A light spring has to keep the lever of our fall arrester resting on the rope. Datum: the lever's axis on the frame's front face, x and y with the lever shut.

- Room: a ring-shaped recess round the axis, from 11 to 15.8 mm in diameter, up to 3.6 mm above the frame. A window to the left, up to 1.6 mm above the frame, lets a leg out. A slot in the lever, 2.4 mm wide and as high as the ring, runs from the ring straight down to the lever's hole at x = 6.5.
- It hooks into 1.3 mm holes: one in the frame at (-13.5, 6.5), 4 mm deep; one in the lever at (6.5, -9), which ends 7.6 mm above the frame.
- The lever opens clockwise by 59.5 degrees, seen from the front. The spring must push it back over the whole way.
- The thumb opens it 25.4 mm from the axis, and should feel between 0.5 and 5 N.

It gets wet and gritty, and nobody will oil it. Yearly need: 20,000.

The ring leaves 2.4 mm each side for the wire and its play. Stainless spring wire of 0.8 mm, in a coil of 13 mm mean diameter once hooked in, fits with room to spare, and 2.25 turns at a pitch of 1 mm stay within the height.

The rate is 190,000 x 0.8⁴ / (64 x 13 x 2.4) = 39 N·mm per radian, legs included. Fitted with 25 degrees of wind-up, it gives 0.7 N at the thumb with the lever shut and 2.3 N with it open.

The coil runs so that opening winds it up. It then shrinks to about 11.3 mm inside, which still clears the 11 mm hub.

Both legs leave the coil in a straight line and end in hooks 3.5 mm long, parallel to the axis: one back into the frame, one forward into the lever. Their bends have a 1.2 mm radius, more than the wire's thickness, so that a wire former can make them. Stress relief follows.

CAD program (CadQuery, mm):

```python
"""Torsion spring, drawn as hooked in with the lever shut; free, it is wound 25 degrees less.

From the hook in the frame, clockwise round the coil, to the hook in the lever: opening winds it up.
The origin is on the lever's axis, 0.7 mm in front of the frame's front face; z points to the front.
"""

import cadquery as cq

WIRE_D = 0.8
COIL_R, COIL_TURNS, COIL_PITCH = 6.5, 2.25, 1  # wound up, it still clears the hub
COIL_H = COIL_TURNS * COIL_PITCH
FIXED_LEG = 13.5
LEVER_LEG = 9
HOOK_L = 3.5
HOOK_BEND_R = 1.2
FIXED_HOOK, LEVER_HOOK = (-FIXED_LEG, COIL_R), (COIL_R, -LEVER_LEG)

fixed_leg = (
    cq.Workplane("XZ", origin=(0, COIL_R, 0))
    .moveTo(-FIXED_LEG, -HOOK_L)
    .lineTo(-FIXED_LEG, -HOOK_BEND_R)
    .tangentArcPoint((HOOK_BEND_R, HOOK_BEND_R))
    .lineTo(0, 0)
    .wire()
    .val()
)
coil = cq.Wire.makeHelix(COIL_PITCH, COIL_H, COIL_R, lefthand=True).rotate(
    cq.Vector(0, 0, 0), cq.Vector(0, 0, 1), 90
)
lever_leg = (
    cq.Workplane("YZ", origin=(COIL_R, 0, COIL_H))
    .moveTo(0, 0)
    .lineTo(-LEVER_LEG + HOOK_BEND_R, 0)
    .tangentArcPoint((-HOOK_BEND_R, HOOK_BEND_R))
    .lineTo(-LEVER_LEG, HOOK_L)
    .wire()
    .val()
)
path = cq.Wire.assembleEdges([*fixed_leg.Edges(), *coil.Edges(), *lever_leg.Edges()])

result = (
    cq.Workplane("XY", origin=(*FIXED_HOOK, -HOOK_L))
    .circle(WIRE_D / 2)
    .sweep(path, isFrenet=True, transition="transformed")
)
```
